We need the after deck skin of a free-flooding survey craft, 12 a year. Datum: x forward from the stern, y from the centre line, z up, in mm.

- Two frames carry it on M8 screws at y ±160: a level top at x 1380, z 561, and a top sloping 12.5° down aft at x 827, z 465.
- Foam below reaches y ±284 up to z 459, and ±184 at z 559, from x 1390 to 1660.
- The next cover starts at x 1696.
- A lifting ring, 100 across and 12 thick, stands fore-and-aft at x 1712. The cover must lift straight past it.
- Oval wells, 140 × 70, sit at y ±240, x 915, 1150 and 1585.
- Studs on the centre line: M12 at x 1380, M16 at x 1626.
- A key must reach screw heads at x 1380, y ±273, z 318 from the side.

Expect sun, salt and spray. The shop cannot laminate.

Sun and salt point to ASA. At 12 a year one forming mould is affordable, so the cover is vacuum formed from sheet, then trimmed and drilled.

The section is drawn for the mould: a flat deck to y ±180, shoulders of 110 mm radius and skirts with 3° of draft. The wall is 4 mm, which puts the deck at z 565 and leaves about 2 mm beside the foam's corners. The deck bends down at x 1262 over a 300 mm radius to meet the sloping frame.

The lower edge steps up to z 372 ahead of x 1330. That leaves 54 mm above the screw heads for a key. Further aft the edge is lower and has three shallow scallops.

At the fore end a notch 16 mm wide runs back to x 1654. It clears the ring's after edge by 8 mm, so the cover lifts off without touching it. The six ovals are cut square to the deck, through the shoulders.

The part in CadQuery (millimetres):

```python
"""Aft cover."""

import math
import cadquery as cq


def sin(angle):
    return math.sin(math.radians(angle))


def cos(angle):
    return math.cos(math.radians(angle))


def tan(angle):
    return math.tan(math.radians(angle))


SIDES = (1, -1)  # port, starboard
CLEAR = {3: 3.4, 4: 4.5, 5: 5.5, 6: 6.6, 8: 9, 10: 11, 12: 12.5, 16: 16.5, 22: 22.5}
BEAM = 600
FRAME_X = (830, 1380)
DECK_SCREW_Y = 160
LIFT_X = 1712
RING_D = 100
RING_T = 12
DECK, DECK_FLAT, SHOULDER_R, DRAFT, WALL = 565, 180, 110, 3, 4
KNEE_R, SKIRT = 300, 280
AFT_KNEE, AFT_SLOPE = 1262, 12.5
MID_DECK = cq.Plane(origin=(0, 0, DECK))
AFT_DECK = cq.Plane(
    origin=(AFT_KNEE, 0, DECK),
    xDir=(cos(AFT_SLOPE), 0, sin(AFT_SLOPE)),
    normal=(-sin(AFT_SLOPE), 0, cos(AFT_SLOPE)),
)
SCALLOPS, SCALLOP_MOUTH, SCALLOP_TOP, SCALLOP_R = [(1045, 312, 332), (1135, 316, 346), (1255, 324, 350)], 64, 30, 6  # x, z of mouth and top
SCALLOPED = [
    (x + dx / 2, z)
    for x, low, top in SCALLOPS
    for dx, z in ((-SCALLOP_MOUTH, low), (-SCALLOP_TOP, top), (SCALLOP_TOP, top), (SCALLOP_MOUTH, low))
]
AFT_HEM = [(815, 310), *SCALLOPED, (1305, 326), (1330, 372), (1694, 372)]  # lower edge: x, z
VENT = (140, 70)
VENT_Y = 240
VENT_DEEP = 75
SLOPE_VENTS, DECK_VENTS = (-355, -115), (1585,)  # from the after knee; from the stern
BEACON_X = 1626
DECK_STUD = (16, 16)
STUB_STUD = (12, 22)
RING_SLOT = (RING_D + 16, RING_T + 4)
STERN_SCREW_X = round((FRAME_X[0] - AFT_KNEE) / cos(AFT_SLOPE)) - 4  # along the slope, from the after knee


def hull_section(plane, inset):
    """The hull's section square to a deck, inset from the outside."""
    r = SHOULDER_R - inset
    y, z = DECK_FLAT + r * cos(DRAFT), r * sin(DRAFT) - SHOULDER_R
    hem = y + (SKIRT + z) * tan(DRAFT)
    return (
        cq.Workplane(plane)
        .moveTo(-DECK_FLAT, -inset)
        .lineTo(DECK_FLAT, -inset)
        .tangentArcPoint((y, z), relative=False)
        .lineTo(hem, -SKIRT)
        .lineTo(-hem, -SKIRT)
        .lineTo(-y, z)
        .tangentArcPoint((-DECK_FLAT, -inset), relative=False)
        .close()
    )


def hull(inset=0):
    """The after part of the upper body as one solid, from which the cover is cut."""
    aft = KNEE_R * tan(AFT_SLOPE / 2)
    slope = cq.Plane(
        origin=(AFT_KNEE - aft * cos(AFT_SLOPE), 0, DECK - aft * sin(AFT_SLOPE)),
        xDir=(0, 1, 0),
        normal=(cos(AFT_SLOPE), 0, sin(AFT_SLOPE)),
    )
    level = cq.Plane(origin=(AFT_KNEE + aft, 0, DECK), xDir=(0, 1, 0), normal=(1, 0, 0))
    knee = hull_section(slope, inset).revolve(AFT_SLOPE, (0, -KNEE_R), (1, -KNEE_R))
    return (
        hull_section(slope, inset).extrude(-700)
        .union(knee)
        .union(hull_section(level, inset).extrude(500))
    )


# the cover's side view, with the bends of its lower edge rounded
side = (
    cq.Workplane("XZ", origin=(0, BEAM, 0))
    .polyline([*AFT_HEM, (AFT_HEM[-1][0], DECK + 20), (AFT_HEM[0][0], DECK + 20)])
    .close()
    .extrude(2 * BEAM)
    .edges(cq.selectors.BoxSelector((820, -1, 300), (1310, 1, 360)))
    .fillet(SCALLOP_R)
    .edges(cq.selectors.NearestToPointSelector((1330, 0, 372)))
    .fillet(20)
)

shell = hull().cut(hull(WALL)).intersect(side)

# vents
for deck, stations in ((AFT_DECK, SLOPE_VENTS), (MID_DECK, DECK_VENTS)):
    vents = (
        cq.Workplane(deck)
        .pushPoints([(x, k * VENT_Y) for x in stations for k in SIDES])
        .slot2D(*VENT)
        .extrude(-VENT_DEEP)
    )
    shell = shell.cut(vents)

# slot for the lifting ring
shell = shell.cut(cq.Workplane(MID_DECK).center(LIFT_X, 0).slot2D(*RING_SLOT).extrude(-WALL))

# deck screws
for deck, x in ((AFT_DECK, STERN_SCREW_X), (MID_DECK, FRAME_X[1])):
    screws = (
        cq.Workplane(deck)
        .pushPoints([(x, k * DECK_SCREW_Y) for k in SIDES])
        .circle(CLEAR[8] / 2)
        .extrude(-WALL - 1)
    )
    shell = shell.cut(screws)

# studs
for x, d in ((FRAME_X[1], STUB_STUD[0]), (BEACON_X, DECK_STUD[0])):
    shell = shell.cut(cq.Workplane(MID_DECK).center(x, 0).circle(CLEAR[d] / 2).extrude(-WALL))

result = shell
```
